In a cart's reducer this wheel takes the drive from a pinion and turns its own shaft at 93 rpm, either way, in oil. The pinion has 17 teeth of module 2, 20° pressure angle and 12° left-hand helix, and runs 83.83 mm away. From the shaft's shoulder, the pinion's teeth reach from −3 to 32 mm. Another wheel, 113 mm across, turns on the pinion's axis from 32 mm on. The shaft's seat is 40.06 mm in diameter and 27.5 long, with a key 12 mm wide and 25 long that stands 3 mm proud. Torque is 227 N m, and twice that at each start, up to 60 times an hour. 120 are needed a year.

Centre distance and module fix the count: 83.83 × cos 12° = 82, so 2 × 82/2 − 17 = 65 teeth, right-handed. The face is 28 mm wide, which lies inside the pinion's teeth at both ends and stays 4 mm clear of the next wheel.

At the start the teeth carry 454 N m / 66.4 mm = 6.8 kN. With a form factor of 0.42 that bends them with 290 MPa, so I use 16MnCr5, hobbed and carburised. The teeth are thinned by 0.16 mm for backlash.

The key alone would be overloaded, as it has only 13 mm of straight flank. The bore is therefore 40 mm, a press of 0.06, which by my estimate holds about 1,000 N m at a friction of 0.12. The key is a safeguard. The bore is ground after hardening, with 1 mm lead-ins at both ends, and the blank is a plain disc.

The part in build123d (millimetres):

```python
"""Second gear. The shaft's shoulder is at z = -8, and the gear lies above it."""

import math
from build123d import *

HELIX, PRESSURE, BACKLASH = 12, 20, 0.08  # backlash in modules
GEARS = {  # module, teeth, hand, from, to
    "input pinion": (1.5, 17, 1, 22, 46), "first gear": (1.5, 72, -1, 24, 44),
    "second pinion": (2, 17, -1, -11, 24), "second gear": (2, 65, 1, -8, 20),
    "third pinion": (3, 17, 1, -65, -13), "output gear": (3, 69, -1, -62, -16)}
MOTOR_SHAFT_D = 28
KEYS = {  # DIN 6885: seat, width, height, depth in the shaft, length, middle
    "first": (28, 8, 7, 4, 16, 34), "second": (40, 12, 8, 5, 25, 6),
    "output": (130, 20, 12, 7.5, 40, -39), "motor": (MOTOR_SHAFT_D, 8, 7, 4, 50, 130)}
KEY_TOP = 0.3


def polar(radius, angle):
    return radius * math.cos(math.radians(angle)), radius * math.sin(math.radians(angle))


def pitch_radius(gear):
    return GEARS[gear][0] * GEARS[gear][1] / 2 / math.cos(math.radians(HELIX))


def twist(gear, z):
    return math.degrees(GEARS[gear][2] * (z - GEARS[gear][3]) * math.tan(math.radians(HELIX)) / pitch_radius(gear))


BELOW = (Align.CENTER, Align.CENTER, Align.MAX)


def lead_in(diameter, size=0.5):
    Cone(diameter / 2, diameter / 2 + size, size, align=BELOW, mode=Mode.SUBTRACT)


def at_level(points, z, up=True):
    return Locations(*[Location((x, y, z), (0 if up else 180, 0, 0)) for x, y in points])


def teeth(gear):
    """A helical involute gear, with a tooth on +x at its lower face."""
    module, count, _, low, high = GEARS[gear]
    pitch, angle = pitch_radius(gear), math.atan(math.tan(math.radians(PRESSURE)) / math.cos(math.radians(HELIX)))
    base, root, tip = pitch * math.cos(angle), pitch - 1.25 * module, pitch + module
    involute = lambda a: math.tan(a) - a
    half = lambda r: math.degrees(math.pi / 2 / count - BACKLASH * module / 2 / pitch + involute(angle) - involute(math.acos(min(base / r, 1))))
    foot = max(base, root)
    radii = [foot + (tip - foot) * (k / 5) ** 1.5 for k in range(6)]
    edges = []
    for k in range(count):
        middle = 360 * k / count
        for way in (-1, 1):
            edges.append(Edge.make_spline([Vector(*polar(r, middle + way * half(r)), low) for r in radii]))
            if base > root:
                edges.append(Edge.make_line(*[Vector(*polar(r, middle + way * half(foot)), low) for r in (root, base)]))
        edges.append(Edge.make_three_point_arc(*[Vector(*polar(tip, middle + way * half(tip)), low) for way in (-1, 0, 1)]))
        edges.append(Edge.make_three_point_arc(*[Vector(*polar(root, middle + a), low) for a in (half(foot), 180 / count, 360 / count - half(foot))]))
    return Solid.extrude_linear_with_rotation(Face(Wire(edges)), (0, 0, low), (0, 0, high - low), twist(gear, high))


def keyway_reach(key):
    shaft, _, height, depth = KEYS[key][:4]
    return shaft / 2 - depth + height + KEY_TOP


def keyway(key, low, high):
    with Locations((0, 0, low)):
        Box(keyway_reach(key), KEYS[key][1], high - low, align=(Align.MIN, Align.CENTER, Align.MIN), mode=Mode.SUBTRACT)


gear = "second gear"
key = "second"

low, high = GEARS[gear][3:]
with BuildPart() as part:
    add(teeth(gear))
    Hole(KEYS[key][0] / 2, 100)
    for z in (low, high):
        with at_level([(0, 0)], z, z == high):
            lead_in(KEYS[key][0], 1)
    keyway(key, low, high)

result = part.part
```
